Over each track of a slope mower runs a long bar that keeps engine and tank off the ground if the machine lands on its back. With x from the machine's middle and z from the ground, the bar ends on upright 30 mm square legs centred at x = ±555, whose outer top corners are at z 540. Two 25 mm square cross members join it to its twin at x = ±322. The engine's top reaches z 613 at mid-length, and the whole machine must stay below 750. Lying on its back, the machine puts half of up to 314 kg on each bar, 1,540 N at the middle. Branches scrape along it. 600 a year.

A curved bar lets branches slide over it and puts its height where the engine is. I roll 30 × 30 × 2 mm S235 tube to a centre-line radius of 1,940 mm, a gentle curve that needs no dedicated die. Its top face reaches 625 in the middle, 12 mm above the engine, and falls 85 mm to the legs.

Taken as a straight beam on its legs, it bends with 1,540 × 1,110 / 4 = 427 N m. The section modulus is about 1,870 mm³, so the stress is some 230 MPa, only just under the 235 MPa yield. That covers a machine at rest; a hard fall will bend it.

The ends are mitred at 36.7 degrees. This halves the angle between arch and leg, so both cut faces match for welding and no water enters at the joint. The tube is not sealed: its hollow runs on through the front leg to an open end at the foot.

The model, in FreeCAD:

```python
"""Guard arch. The origin is on the tube's centre line at mid-length, 610 above the ground; arch_z counts from the ground."""

import math
import FreeCAD as App
import Part
from FreeCAD import Vector

TUBE = 30
TUBE_WALL = 2
TUBE_R = 3
GUARD_X = 570
GUARD_TOP = 625
GUARD_R = 1955
GUARD_LOW = 280


def arch_z(x, depth=0):
    """Height of the guard's arch at x, so deep under its top face."""
    return GUARD_TOP - GUARD_R + math.sqrt((GUARD_R - depth) ** 2 - x * x)


GUARD_MITRE = math.degrees(math.atan2(arch_z(GUARD_X) - arch_z(GUARD_X - TUBE, TUBE), TUBE))
LEG_L = (arch_z(GUARD_X) + arch_z(GUARD_X - TUBE, TUBE)) / 2 - GUARD_LOW - TUBE / 2


def rounded_square(size, radius):
    h = size / 2
    c = h - radius
    m = c + radius * math.sqrt(0.5)

    def line(a, b):
        return Part.LineSegment(Vector(0, *a), Vector(0, *b)).toShape()

    def arc(a, b, c):
        return Part.Arc(Vector(0, *a), Vector(0, *b), Vector(0, *c)).toShape()

    return Part.Face(Part.Wire([
        line((-c, -h), (c, -h)),
        arc((c, -h), (m, -m), (h, -c)),
        line((h, -c), (h, c)),
        arc((h, c), (m, m), (c, h)),
        line((c, h), (-c, h)),
        arc((-c, h), (-m, m), (-h, c)),
        line((-h, c), (-h, -c)),
        arc((-h, -c), (-m, -m), (-c, -h)),
    ]))


def square_tube(size, wall, radius):
    section = rounded_square(size, radius).cut(rounded_square(size - 2 * wall, radius - wall))
    return section.Faces[0]


radius, turn = GUARD_R - TUBE / 2, math.degrees(math.asin((GUARD_X + TUBE) / GUARD_R))
centre = Vector(0, 0, -radius)
arch = square_tube(TUBE, TUBE_WALL, TUBE_R).revolve(centre, Vector(0, 1, 0), 2 * turn)
arch.rotate(centre, Vector(0, 1, 0), -turn)

# The wedge's two sloping sides are the mitres at the arch's ends
mitre = Vector(GUARD_X - TUBE / 2, 0, GUARD_LOW + TUBE + LEG_L - GUARD_TOP)
slope = math.tan(math.radians(GUARD_MITRE))
wedge_x = 2 * GUARD_X
wedge_low = mitre.z - mitre.x * slope
wedge_top = wedge_low + wedge_x * slope
wedge = Part.Face(Part.makePolygon([
    Vector(0, -TUBE, wedge_low),
    Vector(wedge_x, -TUBE, wedge_top),
    Vector(-wedge_x, -TUBE, wedge_top),
    Vector(0, -TUBE, wedge_low),
])).extrude(Vector(0, 2 * TUBE, 0))

result = arch.common(wedge)
Part.show(result)
```
